A jib crane's pivot housing hangs through a seat ring. This piece holds that ring up above the wall bracket, and we need 150 a year.

- Below: a flat flange of mild steel, 175 mm wide, on which it stands centrally, for good.
- Above: the seat ring, 232 mm outside and 137 mm inside, of the same steel and never taken off.
- Inside: the housing, 136 mm in diameter, reaches 63.5 mm below the ring's underside, screw heads included. It must touch nothing.
- Outside: six M12 bolts come through the ring on a 196 mm circle, and their tips stand out below it.
- Load: 2.3 kN·m of overturning from any side, and 1.7 kN downwards.
- Two air lines pass up the middle.

A round tube suits a moment that comes from every side, and it leaves the middle open for housing and air lines. The size follows from clearance. Tube of 152.4 mm with a 6.35 mm wall has a 139.7 mm bore, which leaves 1.85 mm all round the housing. Outside, 15.8 mm remain between the tube and the M12 bolts, for the weld under the ring.

Strength is then no issue: 2.3 kN·m / 102,000 mm³ = 23 MPa. A length of 66.3 mm keeps the lowest screw heads 2.8 mm off the flange without raising the crane further.

The piece is sawn square from S235 tube. It needs no machining, since both ends are welded.

The model, in build123d:

```python
"""Neck."""

from build123d import *

Z = Vector(0, 0, 1)
PLATE_13 = 12.7
BEAM_TOP = 1620
PIVOT_Z = 1699
NECK_D, NECK_WALL, NECK_H = 152.4, 6.35, PIVOT_Z - PLATE_13 - BEAM_TOP


def at(point, axis=Z, across=None):
    """A place whose z axis points along axis."""
    return Location(Plane(origin=point, z_dir=axis, x_dir=across))


def discs(circles, plane=Plane.XY):
    """Faces for circles (x, y, diameter)."""
    with BuildSketch(plane) as sketch:
        for x, y, d in circles:
            with Locations((x, y)):
                Circle(d / 2)
    return sketch.sketch


def round_bar(d, length, start=(0, 0, 0), along=Z, mode=Mode.ADD):
    with Locations(at(start, along)):
        Cylinder(d / 2, length, align=(Align.CENTER, Align.CENTER, Align.MIN), mode=mode)


def drill(bores):
    for bore in bores:
        round_bar(bore.d, bore.depth, bore.at, bore.along, Mode.SUBTRACT)
        if bore.thread:
            round_bar(bore.thread.d, bore.thread_depth, bore.at, bore.along, Mode.SUBTRACT)
        if bore.sink:
            with Locations(at(bore.at, bore.along)):
                Cone(bore.sink / 2, bore.d / 2, (bore.sink - bore.d) / 2, align=(Align.CENTER, Align.CENTER, Align.MIN), mode=Mode.SUBTRACT)


def plate(face, thickness, holes=(), bores=()):
    with BuildPart() as piece:
        extrude(face, thickness)
        if holes:
            extrude(discs(holes), thickness, mode=Mode.SUBTRACT)
        drill(bores)
    return piece.part


d = NECK_D
bore = NECK_D - 2 * NECK_WALL
length = NECK_H

result = plate(discs([(0, 0, d)]), length, [(0, 0, bore)])
```
